On a toaster's lever, which moves 65 mm down, this upright plate carries the switch wedge and the magnet's keeper. Heights z are from the worktop with the lever up; y is from the toaster's middle. A 1.52 mm steel slider joins its front face by 6 mm tenons at y = 0, z = 119 and 170. The wedge at y = -33 and the keeper's holder at y = 33 each have two 2.2 mm screws, 5 mm either side, at z = 124. A spring hook pulls up at y = -11.5, z = 112, with 3.9 N. If bread jams, a carriage ear between y = 4 and 15 passes through the plate's plane, down to z = 112.4. At the bottom the plate comes down beside the magnet's live, taped winding, which spans y = 26.5 to 39.5 up to z = 47. Leaning on the handle there pushes the keeper up with 42 N, 6.3 mm in front of the plate. We make 100,000 a year.

The plate has to reach out to both sides and still leave room for the ear and the winding. I blank it flat from 1.52 mm galvanised steel in a compound die. A central post takes the tenons. A crossbar between z = 99 and 112 passes under the ear's lowest point, and two wings rise from its ends to carry the screwed parts.

Beside the winding the plate is cut back to y = 24.5, which leaves 2 mm for the lever's play. That makes each wing's neck only 8 mm wide. Under 42 N it sees about 95 MPa from the 7 mm offset to its mid-plane, 32 from the sideways offset and 3 direct: 130 MPa in all. A soft coil yields not far above that, so the neck has 2 mm inside corners and needs a load test.

The spring's hook goes through a 2.4 mm eye, under a bridge of the same height.

The model, in OpenSCAD:

```openscad
// Latch plate. Its wings carry the wedge and the keeper; the carriage's upper ear passes between the post and one wing.

$fn = 96;

THICK = 1.52;
PLAY = 0.2;
SMALL_CLEAR = 2.5;
LATCH_X = -80;
TENON_Z = [119, 170];
TENON_W = 6;
// a spring's hook goes through an eye and round its bridge
LEVER_AT = [LATCH_X - THICK / 2, -11.5, 112];
EYE_D = 2.4;
BRIDGE = 2.4;
UNIT_Y = 33;
UNIT_SCREWS = 10;
UNIT_Z = 124;
LATCH_Z = 115;
// the latch plate passes the magnet's winding with room for the lever's play
COIL_W = 13;
COIL_GAP = 2;
BOTH = [-1, 1];

belly = LEVER_AT.z - 13;
half = UNIT_Y + 9;
inner = 16.5;
neck = UNIT_Y - COIL_W / 2 - COIL_GAP;

wing = [
    [neck, belly], [neck, LATCH_Z], [half, LATCH_Z],
    [half, UNIT_Z + 5], [inner, UNIT_Z + 5], [inner, LEVER_AT.z]
];
top = TENON_Z[1] + 6;
post = [[3.2, LEVER_AT.z], [3.2, top], [-7, top], [-7, LEVER_AT.z]];

module wings() {
    polygon(concat(wing, [for (i = [len(wing) - 1 : -1 : 0]) [-wing[i].x, wing[i].y]]));
}

// the post on the strip of plate between the wings
module post_on_base() {
    polygon(concat(
        [[inner, belly], [inner, LEVER_AT.z]],
        post,
        [[-inner, LEVER_AT.z], [-inner, belly]]
    ));
}

module outline() {
    // outer corners
    offset(r = 1) offset(delta = -1) {
        // the inside corners at each wing's neck
        offset(r = -2) offset(delta = 2) wings();
        // the inside corners at the post's foot
        offset(r = -1) offset(delta = 1) post_on_base();
    }
}

translate([LATCH_X - THICK, 0, 0])
    rotate([90, 0, 90])
        linear_extrude(THICK)
            difference() {
                outline();

                for (z = TENON_Z)
                    translate([0, z])
                        square([THICK + PLAY, TENON_W + PLAY], center = true);

                for (e = BOTH, k = BOTH)
                    translate([e * UNIT_Y + k * UNIT_SCREWS / 2, UNIT_Z])
                        circle(d = SMALL_CLEAR);

                translate([LEVER_AT.y, LEVER_AT.z - BRIDGE - EYE_D / 2])
                    circle(d = EYE_D);
            }
```
